Under each shelf of a cargo robot two ribs cross at the middle and keep the shelf flat. This is the one that runs from side to side. Datum: the middle of the shelf's underside, x along the rib.

The shelf is a 3 mm plate, 500 mm square, held at its corners. It has slots of 30.6 x 3.2 mm at x = ±85 and ±170 for this rib. The other rib is 3 mm thick, 30 mm deep, and crosses at x = 0. It is fitted second, from below, and is slotted 15.3 mm deep from its upper edge.

A shelf carries up to 15 N, spread out, and should sag less than 2 mm. Boxes slide in underneath, so nothing may hang lower than 75 mm. Used in dry rooms. Each robot has two shelves, which makes 40 ribs a year.

Stiffness grows with the cube of depth, so a thin rib on edge does more than a thicker shelf. I choose 3 mm MDF, 30 mm deep and 460 mm long, laser cut and glued.

If this rib alone carried the 15 N between its ends, with a modulus of 2,500 MPa, it would sag 5 x 15 x 460³ / (384 x 2,500 x 6,750) = 1.1 mm at full depth. The half-lap weakens it where it bends most. The board close beside the slot carries little too, so I count 18 mm of length as only 14.7 mm deep. That adds (15 x 460/8) x 18 x (460/4) / 2,500 x (1/794 - 1/6,750) = 0.8 mm and makes about 1.9 mm, barely under the limit. The second rib shares the load; the shelf's bending towards its corners comes on top and has to be tested.

Four tabs, 30 mm long and 3 mm high, enter the shelf and end flush with its top, so boxes slide over them. The half-lap opens downward, because the other rib comes from below. It is 3.2 mm wide and 15.3 mm deep and leaves 14.7 mm of board. There the stress is at most (15 x 460/8) / (3 x 14.7²/6) = 8 MPa, which MDF bears.

CAD program (CadQuery, mm):

```python
"""Shelf cross rib, drawn lying flat: y points up, y = 0 is the shelf's underside, and the brief's datum is at z = T / 2."""

import cadquery as cq

T = 3  # MDF
PLAY, END_PLAY = 0.2, 0.6  # a slot is so much wider, and so much longer, than its tab; the width is set by a trial joint
SLOT = T + PLAY
SHORT_TAB = 30
SHELF_RIB_L, SHELF_RIB_H = 460, 30
SHELF_RIB_TABS = (-170, -85, 85, 170)

lap_at = -SHELF_RIB_H

tabs = (
    cq.Workplane("XY")
    .pushPoints([(x, 0) for x in SHELF_RIB_TABS])
    .rect(SHORT_TAB, 2 * T)
    .extrude(T)
)

slot = (
    cq.Workplane("XY")
    .center(0, lap_at)
    .rect(SLOT, SHELF_RIB_H + END_PLAY)
    .extrude(T)
)

rib = (
    cq.Workplane("XY")
    .center(0, -SHELF_RIB_H / 2)
    .rect(SHELF_RIB_L, SHELF_RIB_H)
    .extrude(T)
    .union(tabs)
    .cut(slot)
)

result = rib
```
